The sprayer's control box is an open channel of 2 mm aluminium, 276 mm wide inside and 188 mm high, with 2 mm inside bends along the floor. We need the wall that closes its front end, 200 a year.

Measure from the underside of the box, on the centreline and at the wall's outer face. The channel's sides run on 22 mm past that face. A foam seal under the lid covers the first 9 mm outside the wall, at the full height of 188 mm. Two lid screws stand at x ±100, 14 mm out, in M4 standoffs that need a 7.1 mm hole. Four cables enter through a rubber plate that snaps into a round-ended slot, 76 × 26 mm, centred 120 mm up. Spray must not get in anywhere.

The wall has to close the channel tightly and also give the lid's seal and screws a seat. I fold both from one piece of 2 mm 5052 aluminium, which folds and welds well.

The wall is 275.8 mm wide, 0.1 mm short of each side, so it drops in and the gap can be welded all round. Its lower corners are rounded by 2 mm to follow the channel's bends.

At the top, a 22 mm flange turns outward, flush with the 188 mm sides. The seal lies on its first 9 mm. The two 7.1 mm holes at 14 mm are outside the seal, so the screws cannot leak into the box.

The cable slot is cut by laser in the same pass as the outline. The edges are tumbled, which keeps them from cutting the rubber plate.

CAD program (CadQuery, mm):

```python
"""Box front."""

import cadquery as cq


def corners(x, y):
    return [(x, y), (-x, y), (-x, -y), (x, -y)]


STANDOFF = {3: 4.2, 4: 7.1}  # self-clinching
SHEET = 2
BOX = (280, 490, 188)
BOX_FLANGE = 22
BOX_LID_SCREWS = corners(100, BOX[1] / 2 + 14)
ENTRY_PITCH, ENTRY_W = 17, 26
ENTRY_BORES = [(12, 7, 8, 12, 5), (5, 12, 7, 7, 5, 5), (8, 5, 5, 8)]  # left, right, front; each bore grips its cable
FRONT_ENTRY_Z = 120


def entry_cut(bores, grow=0):
    """Length and width of the slot for a cable entry."""
    return len(bores) * ENTRY_PITCH + 8 + grow, ENTRY_W + grow


def make_box_back():
    """From its outer face, at the box's underside; its flange points to +y."""
    half, h = BOX[0] / 2 - SHEET - 0.1, BOX[2]
    sheet = (
        cq.Workplane("YZ")
        .moveTo(0, SHEET + 0.1)
        .lineTo(0, h - 2 * SHEET)
        .tangentArcPoint((SHEET, SHEET))
        .lineTo(BOX_FLANGE, h - SHEET)
        .lineTo(BOX_FLANGE, h)
        .lineTo(SHEET, h)
        .tangentArcPoint((-2 * SHEET, -2 * SHEET))
        .lineTo(-SHEET, SHEET + 0.1)
        .close()
        .extrude(half, both=True)
        .faces("<Z").edges("|Y").fillet(SHEET)
    )
    screws = (
        cq.Workplane("XY", origin=(0, 0, h - SHEET))
        .pushPoints([(x, y - BOX[1] / 2) for x, y in BOX_LID_SCREWS[:2]])
        .circle(STANDOFF[4] / 2)
        .extrude(SHEET)
    )
    return sheet.cut(screws)


entry = (
    cq.Workplane("XZ")
    .center(0, FRONT_ENTRY_Z)
    .slot2D(*entry_cut(ENTRY_BORES[2]))
    .extrude(SHEET, both=True)
)

result = make_box_back().cut(entry)
```
